- Hood over a pool robot's pump. It leads 15 m³/h, at up to 6 kPa, to a rear duct or either side outlet.
- Datum: pump axis, top of the deck below; y forward, mm.
- Deck: six 4.2 mm screws at (±78, −51.5), (±106, −2.5), (±38, 37).
- Inside turns a cowl: radius 39.4 at the deck, narrowing 2° a side to z 40.6, then a cone to radius 9 at z 60.6. Thrust face at z 60.9; its 6 mm pivot needs a bearing.
- Side outlets: loose tubes, 37 wide and 32 high, centred on y −33. Their flanges, 42 x 34.5 x 1.9, start at x ±115.4 and must be trapped.
- Rear: duct 98 wide, ends at y −57, above z 43.6. Below it a removable cover, 103 wide, closes the opening. Two posts on the deck guide the cover; they run on beside the hood at x ±51.6 to ±54.2, as far as y −51.9 and up to z 43.1.
- Lid above: z 94.8. It carries the duct, and swings up about a hinge at y −242, z 61.1.
- 30,000 a year.

Three water paths and a bearing in one shell point to moulding. ASA with 2.2 mm walls is enough: 6 kPa on about 16,000 mm² lifts with some 100 N, or 16 N a screw.

The dome follows the cowl at about 0.5 mm, so little water slips past to the closed outlets. A boss on top has a 6.3 mm hole for the pivot, and its underside takes the cowl's thrust.

From the dome a chamber widens to the rear and rises to z 94.6. It is left open there: above for the duct, below for the removable cover, through which a jam can be reached. The lid's swing sets its rear edges: the duct's lower front edge swings out to y −56.17, and at that height they reach back to y −55.59, which leaves 0.6 mm. Drawn 0.6 mm further back, to y −56.19, they would catch the lid by 0.02 mm. Two side ducts run out to x ±120. Notches in their ends let the outlet tubes through, and short ribs behind trap the flanges, so the outlets need no screws.

A 2.5 mm flange takes the screws. Everything opens downward or to the rear, so a two-plate mould makes it.

CAD program (CadQuery, mm):

```python
"""Manifold, placed as in the robot: the brief's datum lies at y 96, z 188.4. The diverter is the brief's cowl."""

import math
import cadquery as cq

DRAFT, LEAST_DRAFT = 0.7, 0.55
CLEAR = 4.6
SEAT = 2.5  # plastic under a screw's head
PLAY = 0.3  # running play of the water-lubricated bearings
PUMP_Y = 96
DECK_Z = 186
DECK_T = 2.4
HOOD_SCREWS = [(s * x, y) for x, y in ((78, 44.5), (106, 93.5), (38, 133)) for s in (-1, 1)]
HOOD_Z, HOOD_REAR, HOOD_WALL = DECK_Z + DECK_T, 41, 2.2  # the rear edges clear the lid's duct as it swings up
HOOD_ROOF = [(30, 283), (42, 283), (54, 280), (94, 251)]  # y, z
DIVERTER_R = 39.4
DIVERTER_GAP = 0.5
DIVERTER_DRAFT = 2
DIVERTER_SHOULDER, DIVERTER_CROWN, CROWN_R, PIVOT_D = 229, 249, 9, 6
WING_X, WING_BEND, WING_Y, WING_TOP = 120, 100, (39, 87), 225.7
OUTLET_HALF, OUTLET_H, OUTLET_X = 18.5, 32, (115.4, 140.75)
OUTLET_AT = (sum(WING_Y) / 2, HOOD_Z + 0.1)  # y, z
HATCH_HALF = 51.4
HATCH_Y = (37.2, 39.3)
DUCT_HALF = 49


def lean(height, draft=DRAFT):
    return abs(height) * math.tan(math.radians(draft))


def turned(*outline):
    """A solid of revolution about the pump's axis, from (radius, z) corners."""
    return cq.Workplane("XZ", origin=(0, PUMP_Y, 0)).polyline(outline).close().revolve(360, (0, 0, 0), (0, 1, 0))


def drawn_in(corners, by):
    """A polygon's corners, with each side moved inward."""
    points = [cq.Vector(*p) for p in corners]
    sides = list(zip(points, points[1:] + points[:1]))
    up = cq.Vector(0, 0, math.copysign(1, sum(a.cross(b).z for a, b in sides)))
    normals = [up.cross((b - a).normalized()) for a, b in sides]
    return [(p + (m + n) * (by / (1 + m.dot(n)))).toTuple()[:2] for p, m, n in zip(points, normals[-1:] + normals, normals)]


def prism(corners, z0, z1, draft=0):
    """A prism on a polygon that has its corners at z0 and narrows toward z1."""
    base = cq.Workplane("XY", origin=(0, 0, z0)).polyline(corners).close()
    if not draft:
        return base.extrude(z1 - z0)
    return base.workplane(offset=z1 - z0).polyline(drawn_in(corners, lean(z1 - z0, draft))).close().loft(ruled=True)


def block(x0, x1, y0, y1, z0, z1, draft=DRAFT):
    """A block that has its sizes at z0 and narrows toward z1."""
    return prism([(x0, y0), (x1, y0), (x1, y1), (x0, y1)], z0, z1, draft)


def both(half):
    """A whole outline from its right half."""
    return [*half, *[(-x, y) for x, y in reversed(half) if x]]


DECK = both([(57, HATCH_Y[0] - 2.9), (61, WING_Y[0] - 1), (WING_X, WING_Y[0] - 1), (WING_X, WING_Y[1] + 1), (111, 100), (72, 104), (52, 122), (46, 139),
             (9, 159)])
WING = [(25, 78.7), (WING_BEND, WING_Y[0]), (WING_X, WING_Y[0]), (WING_X, WING_Y[1]), (WING_BEND, WING_Y[1]), (25, 122.7)]


def dome(grow):
    """The diverter's outside, grown."""
    r = DIVERTER_R + grow
    return turned((0, HOOD_Z), (r, HOOD_Z), (r - lean(DIVERTER_SHOULDER - HOOD_Z, DIVERTER_DRAFT), DIVERTER_SHOULDER + 0.5 * grow),
                  (CROWN_R + 0.3 * grow, DIVERTER_CROWN + grow), (0, DIVERTER_CROWN + grow))


def hood_bodies(inset):
    """The manifold's dome, the chamber that rises from its rear quarter to the lid's duct, and the two side ducts."""
    plan = both([(DUCT_HALF + HOOD_WALL, 20), (DUCT_HALF + HOOD_WALL, PUMP_Y - DUCT_HALF + 1), (CROWN_R, PUMP_Y - CROWN_R + 3.2)])
    roof_line = [(y, z - 1.2 * inset) for y, z in HOOD_ROOF]
    side_view = (
        cq.Workplane("YZ")
        .polyline([(HOOD_ROOF[0][0], HOOD_Z), *roof_line, (HOOD_ROOF[-1][0], HOOD_Z)])
        .close()
        .extrude(300, both=True)
    )
    chamber = prism(drawn_in(plan, inset), HOOD_Z, 290, DRAFT).intersect(side_view)
    wing = prism(drawn_in(WING, inset), HOOD_Z, WING_TOP - inset, DRAFT)
    return dome(DIVERTER_GAP + HOOD_WALL - inset).union(chamber).union(wing).union(wing.mirror("YZ"))


def outlet_notch():
    return block(WING_X - 5, WING_X + 5, OUTLET_AT[0] - OUTLET_HALF - 1.5, OUTLET_AT[0] + OUTLET_HALF + 1.5, HOOD_Z,
                 OUTLET_AT[1] + OUTLET_H + 0.2, draft=2)


def behind_mouth():
    """The manifold is open to the rear: above to the lid's duct, below to the impeller's cover."""
    half = HATCH_HALF + 4
    return block(-half, half, 0, HOOD_REAR, HOOD_Z, 290, draft=LEAST_DRAFT)


crown, half = DIVERTER_CROWN + DIVERTER_GAP, HATCH_HALF + 3.2

# a flange all round but at the open rear
hood = prism(DECK, HOOD_Z, HOOD_Z + SEAT).cut(block(-half - 7, half + 7, 0, HATCH_Y[0] + 7.3, HOOD_Z, HOOD_Z + SEAT, draft=0))

boss_r = (PIVOT_D + 4.8) / 2
boss = turned((0, crown), (boss_r, crown), (boss_r - lean(4.5), crown + 4.5), (0, crown + 4.5))
hood = hood.union(hood_bodies(0)).union(boss)
hood = hood.cut(hood_bodies(HOOD_WALL)).cut(behind_mouth())

# hold the outlets' flanges
for y0, y1 in ((WING_Y[0] + 1, WING_Y[0] + 5), (WING_Y[1] - 5, WING_Y[1] - 1)):
    rib = block(OUTLET_X[0] - 2.4, OUTLET_X[0] - 0.15, y0, y1, WING_TOP - 1, HOOD_Z, draft=LEAST_DRAFT)
    hood = hood.union(rib).union(rib.mirror("YZ"))

notch = outlet_notch()
pivot_hole = cq.Workplane("XY", origin=(0, PUMP_Y, crown)).circle((PIVOT_D + PLAY) / 2).extrude(4.5)
screw_holes = cq.Workplane("XY", origin=(0, 0, HOOD_Z)).pushPoints(HOOD_SCREWS).circle(CLEAR / 2).extrude(SEAT)
hood = hood.cut(notch).cut(notch.mirror("YZ")).cut(pivot_hole).cut(screw_holes)

result = hood
```
